A robot's water monitor is built on the bench and then set down on the robot as one unit; this part joins the two and carries the water between them. Below is a flange 185 mm across with a 70 mm bore, a recess 85.2 mm wide and 8 mm deep, and eight M10 studs on a 160 mm circle that stand 20 mm above its face. Above is a swivel with the same bore, a recess 85 mm wide and 8 mm deep, and eight M6 threads, 11 mm deep, on a 108 mm circle. Both patterns start 22.5 degrees from straight ahead. A turning drum 186 mm across begins 0.5 mm above the upper joint, and six screw heads on a 176 mm circle hang 2.75 mm below the drum. Water is at 10 bar, and the jet pushes with 2 kN along the nozzle, which tilts from 10 degrees down to 70 up about an axis 196 mm above the upper joint and 186 mm ahead of its centre. Keep it low and light; 100 a year.

The drum overhangs the studs, so the nuts decide the height. On a 10 mm flange the studs stand 10 mm proud, and an 8.4 mm nut must lift off over them: 18.4 mm. The part is 31.5 mm high, which leaves 22 mm below the drum and 19.25 mm below its screw heads, which sweep over the nuts.

Above the flange it narrows to 124 mm, so the nuts and a spanner pass beside it. The M6 screws go up from below, in counterbores 10 mm deep, and are fitted on the bench.

Each end has an 85 mm pilot with an O-ring, which centres the joint and seals it. The jet's lever is longest at 10 degrees down: 196 cos 10 + 186 sin 10 = 225 mm. Its 450 N m and the water's 5.7 kN load the worst M6 screw with about 2.1 + 0.7 = 2.8 kN, which is modest.

Everything but the bolt holes is round, so it is turned from 6061-T6. It weighs about 1.1 kg, where steel would weigh 3.2 kg.

CAD program (FreeCAD, mm):

```python
"""Monitor foot. z = 0 is the lower joint, under the flange; the upper joint is at z = 31.5."""

import math
import FreeCAD as App
import Part
from FreeCAD import Vector

PIPE_Z = 397
PIPE_BEND = 63.5
BORE = 70
PILOT_D = 85
PILOT_L = 7.5
PAN_Z = 504
BASE_D, BASE_T, FOOT_T, FOOT_SINK, STUD_R = 185, 12, 10, 10, 80  # the monitor's own flange, with eight M10 studs; no pipe standard's
BASE_Z = PIPE_Z + PIPE_BEND
FLANGE_D = 124
FLANGE_BOLT_R = 54
CLEAR = {3: 3.4, 4: 4.5, 5: 5.5, 6: 6.6, 8: 9, 10: 11, 12: 13.5}


def section(points):
    """The half section (r, z) of a turned piece. A third number rounds that corner, or chamfers it if it is negative."""
    corners = []
    for before, point, after in zip(points[-1:] + points, points, points[1:] + points[:1]):
        here, size = Vector(point[0], 0, point[1]), point[2] if len(point) > 2 else 0
        back, on = ((Vector(p[0], 0, p[1]) - here).normalize() for p in (before, after))
        half = back.getAngle(on) / 2
        cut = size / math.tan(half) if size > 0 else -size
        crown = here + (back + on).normalize() * (size * (1 / math.sin(half) - 1)) if size > 0 else None
        corners.append((here + back * cut, crown, here + on * cut))
    edges = []
    for (start, crown, end), (following, _, _) in zip(corners, corners[1:] + corners[:1]):
        if crown is not None:
            edges.append(Part.Arc(start, crown, end).toShape())
        elif (end - start).Length > 1e-6:
            edges.append(Part.LineSegment(start, end).toShape())
        if (following - end).Length > 1e-6:
            edges.append(Part.LineSegment(end, following).toShape())
    return Part.Face(Part.Wire(edges))


def ring_groove(r, z, way=1, depth=2.35):
    """Corners of the groove for a 3 mm O-ring in a shaft of radius r, from z on."""
    return [(r, z), (r - depth, z), (r - depth, z + 4 * way), (r, z + 4 * way)]


def pilot_corners(z, way):
    """The sealed pilot of the waterway's flanges, from its shoulder at z to its end."""
    r = PILOT_D / 2 - 0.03
    return [(r, z), *ring_groove(r, z + 1.5 * way, way), (r, z + PILOT_L * way, -0.6), (BORE / 2, z + PILOT_L * way)]


height = PAN_Z - BASE_Z - BASE_T
foot = section([*pilot_corners(0, -1)[::-1], (BASE_D / 2, 0, -0.5), (BASE_D / 2, FOOT_T, -1), (FLANGE_D / 2, FOOT_T, 2), (FLANGE_D / 2, height, -0.5), *pilot_corners(height, 1)]).revolve(Vector(0, 0, 0), Vector(0, 0, 1), 360)

holes = []
for i in range(8):
    angle = math.radians(22.5 + 45 * i)
    out = Vector(math.cos(angle), math.sin(angle), 0)
    holes.append(Part.makeCylinder(CLEAR[10] / 2, FOOT_T + 2, out * STUD_R - Vector(0, 0, 1)))
    holes.append(Part.makeCylinder(CLEAR[6] / 2, height + 2, out * FLANGE_BOLT_R - Vector(0, 0, 1)))
    holes.append(Part.makeCylinder(5.5, FOOT_SINK + 1, out * FLANGE_BOLT_R - Vector(0, 0, 1)))
for hole in holes:
    foot = foot.cut(hole)

result = foot
Part.show(result)
```
